The innermost drive of a robot's wrist ends in a short shaft that stays in the wrist when it is taken off the forearm. Distances run from the wrist's centre, forward positive.

- Coupling: an external involute spline, module 0.8, 18 teeth, from −197.5 to −177.5 mm.
- Round it is a tube with a 23 mm bore. A drawn needle cup in that tube, without an inner ring, runs on the shaft at 20 mm from −56 to −40. The shaft goes in from the front, spline first, through the cup's lip.
- Bevel gear: bore 19.98 mm, from −35 to −19, with a keyway 6 mm wide. It must be held both ways.
- Front bearing: 20 × 42 × 12, from 34 to 46, with a 1 mm shim each side. It alone locates the shaft.
- A cap closes the room at 53 mm.
- 34 N m peak, 2,300 rpm, in grease. 400 a year.

Needles run straight on this shaft, so its surface has to be a bearing race: 100Cr6, induction-hardened from the spline to the end of the needle track, then ground to 20 mm. Bearing and gear share that diameter.

The spline's tips are 16 mm, so it passes through the needle cup, and a cone 6 mm long from 16 to 20 mm opens the lip. Behind the teeth a 12 mm neck, 9 long, lets the hob run out below their roots. It is the weakest section: 16 × 34,000 / (π × 12³) = 100 MPa in shear.

Four circlip grooves, 19 mm across, hold the bevel gear between one pair and the bearing with its shims between the other. The gear's square-ended key is 16 mm long in a seat 3.5 mm deep. The shaft ends at 51 mm, 4 mm past the last shim and 2 short of the cap.

The model, in FreeCAD:

```python
"""Twist stub. Z points forward along the shaft; the wrist's centre is at z = 1225."""

import math
import FreeCAD as App
import Part
from FreeCAD import Vector

FOREARM_LENGTH = 1225
SHIM = 1  # DIN 988; a thicker or thinner one is chosen at assembly


def polar(radius, angle):
    return radius * math.cos(math.radians(angle)), radius * math.sin(math.radians(angle))


CHAMFER = 0.5
SEAL_LEAD = (2, 6)  # DIN 3760: rise and length of the cone that opens a seal's lip
BACKLASH = 0.05  # off each tooth
KEY_WIDTH, KEY_LENGTH, KEY_IN_SHAFT = 6, 16, 3.5  # DIN 6885, form B: square ends, and bears over its whole length


def keyseat(shaft, z):
    """The cutter for a round-ended keyseat along +X, with its middle at z."""
    x, r, half = shaft / 2 - KEY_IN_SHAFT, KEY_WIDTH / 2, KEY_LENGTH / 2
    a, b = Vector(x, -r, z - half), Vector(x, -r, z + half)
    c, d = Vector(x, r, z + half), Vector(x, r, z - half)
    seat = Part.Wire([
        Part.LineSegment(a, b).toShape(),
        Part.Arc(b, Vector(x, 0, z + half + r), c).toShape(),
        Part.LineSegment(c, d).toShape(),
        Part.Arc(d, Vector(x, 0, z - half - r), a).toShape(),
    ])
    return Part.Face(seat).extrude(Vector(2 * KEY_IN_SHAFT, 0, 0))


def tooth_half_angle(module, teeth, radius):
    """Half the angle that a 20 degree involute tooth covers at a radius."""
    pitch = module * teeth / 2
    base = pitch * math.cos(math.radians(20))

    def involute(r):
        a = math.acos(min(1, base / r))
        return math.tan(a) - a

    return math.degrees((math.pi * module / 2 - BACKLASH) / (2 * pitch) + involute(pitch) - involute(radius))


def gear_outline(module, teeth, z):
    """A spur gear with a tooth on +X."""
    pitch = module * teeth / 2
    tip, root = pitch + module, pitch - 1.25 * module
    low = max(pitch * math.cos(math.radians(20)), root)
    middle = low + 0.45 * (tip - low)

    def at(k, r, side):
        return Vector(*polar(r, 360 * k / teeth + side * tooth_half_angle(module, teeth, r)), z)

    edges = []
    for k in range(teeth):
        gap = [at(k, low, 1), at(k, root, 1), at(k + 1, root, -1), at(k + 1, low, -1)]
        edges.append(Part.Arc(at(k, low, -1), at(k, middle, -1), at(k, tip, -1)).toShape())
        edges.append(Part.LineSegment(at(k, tip, -1), at(k, tip, 1)).toShape())
        edges.append(Part.Arc(at(k, tip, 1), at(k, middle, 1), at(k, low, 1)).toShape())
        edges += [Part.LineSegment(p, q).toShape() for p, q in zip(gap, gap[1:])]
    return Part.Face(Part.Wire(edges))


def cut_teeth(blank, module, teeth, z0, z1):
    """Cuts the gaps into a blank of the tip diameter."""
    gear = gear_outline(module * 1.0005, teeth, z0).extrude(Vector(0, 0, z1 - z0))
    rim = Part.makeCylinder(module * (teeth / 2 + 3), z1 - z0, Vector(0, 0, z0)).cut(gear)
    return blank.cut(rim)


T_SHAFT = 20
BEARING_WIDTH = 12  # 6004
CLIP_GROOVE, CLIP_GROOVE_WIDTH = 19, 1.3  # DIN 471

R_OUTPUT_X = 1027
NOSE_BEARING_X = FOREARM_LENGTH + 34
TWIST_GEAR_X = FOREARM_LENGTH - 35, FOREARM_LENGTH - 19
NOSE_SHIMS_X = NOSE_BEARING_X - SHIM, NOSE_BEARING_X + BEARING_WIDTH
# the face that each circlip bears on, and the side of it that the clip is on
TWIST_CLIPS = [(TWIST_GEAR_X[0], -1), (TWIST_GEAR_X[1], 1), (NOSE_SHIMS_X[0], -1), (NOSE_SHIMS_X[1] + SHIM, 1)]

SPLINE_MODULE, SPLINE_NECK = 0.8, 9
SPLINE_TEETH, NECK, SPLINE_LENGTH, SPLINE_GAP = 18, 12, 20, 0.5
TIP = SPLINE_MODULE * (SPLINE_TEETH + 2)

start = R_OUTPUT_X + SPLINE_GAP
spline_end = start + SPLINE_LENGTH
neck_end = spline_end + SPLINE_NECK
end = TWIST_CLIPS[-1][0] + 4

# (diameter, z)
rise, length = SEAL_LEAD
profile = [
    (0, start),
    (TIP - 2 * CHAMFER, start),
    (TIP, start + CHAMFER),
    (TIP, spline_end - CHAMFER),
    (TIP - 2 * CHAMFER, spline_end),
    (NECK, spline_end),
    (NECK, neck_end),
    (T_SHAFT - 2 * rise, neck_end),
    (T_SHAFT, neck_end + length),
]
for face, side in TWIST_CLIPS:
    z0, z1 = sorted((face, face + side * CLIP_GROOVE_WIDTH))
    profile += [(T_SHAFT, z0), (CLIP_GROOVE, z0), (CLIP_GROOVE, z1), (T_SHAFT, z1)]
profile += [(T_SHAFT, end - CHAMFER), (T_SHAFT - 2 * CHAMFER, end), (0, end)]

points = [Vector(d / 2, 0, z) for d, z in profile]
stub = Part.Face(Part.makePolygon(points + points[:1])).revolve(Vector(0, 0, 0), Vector(0, 0, 1), 360)
# half a tooth round, so that the seam falls in a tooth gap and in the keyseat
stub = stub.rotated(Vector(0, 0, 0), Vector(0, 0, 1), 180 / SPLINE_TEETH)

stub = stub.cut(keyseat(T_SHAFT, sum(TWIST_GEAR_X) / 2))
result = cut_teeth(stub, SPLINE_MODULE, SPLINE_TEETH, start, spline_end)
Part.show(result)
```
